The hollow base of a floor-standing welding robot is open underneath, and this part closes it. Measure from the base's upright axis and its sole, which stands on the floor.

The underside has a round recess, 244 mm across and 6 deep. Inside it the opening is 210 across. Six M5 threads lie in the recess floor on a 228 mm circle, the first 30° from the robot's forward line. A flat rubber ring, 0.85 mm thick once squeezed, lies between. A groove in the sole, 10 mm wide and 2 deep, leads from the recess to the outside at the robot's rear.

Nothing may stand below the sole, or the robot will rock. The hatch carries no load. It keeps out dust and splashes, but condensate running down the cables inside must be able to leave. We need 300 a year.

The recess sets the thickness. Of its 6 mm the rubber takes 0.85 and a button-head M5 screw 2.75, which leaves 2.4. I take 2 mm mild steel sheet, so the heads stay 0.4 mm above the floor.

The plate is a disc of 242 mm, with 1 mm of room all round in the recess. It overlaps the opening by 16 mm, enough for the ring and its screws. Six 5.5 mm holes match the threads.

A 5 mm hole in the middle lets condensate out into the gap under the plate, and from there it runs off by the groove in the sole. It faces the floor, so splashes don't reach it directly.

Everything is a flat outline, so one laser cut makes it with no tool to pay for. Tumbling takes off the burrs, and powder coating protects the steel from the damp.

CAD program (FreeCAD, mm):

```python
"""Base hatch. The origin is on the base's axis, in the face that lies on the rubber ring, 5.15 above the sole; z points down to the floor, and x forward."""

import math
import FreeCAD as App
import Part
from FreeCAD import Vector

M5_CLEAR = 5.5
HATCH_SEAT_D = 244
HATCH_SHEET = 2
WEEP_D = 5


def polar(r, angle):
    return r * math.cos(math.radians(angle)), r * math.sin(math.radians(angle))


def circle_of(count, d, start=0.0):
    return [polar(d / 2, start + k * 360 / count) for k in range(count)]


def disc(r, u=0, v=0):
    return Part.makeCylinder(r, HATCH_SHEET, Vector(u, v, 0))


HATCH_BOLTS = circle_of(6, 228, 30)

holes = [disc(M5_CLEAR / 2, *at) for at in HATCH_BOLTS]
holes.append(disc(WEEP_D / 2))

result = disc(HATCH_SEAT_D / 2 - 1).cut(holes)
Part.show(result)
```
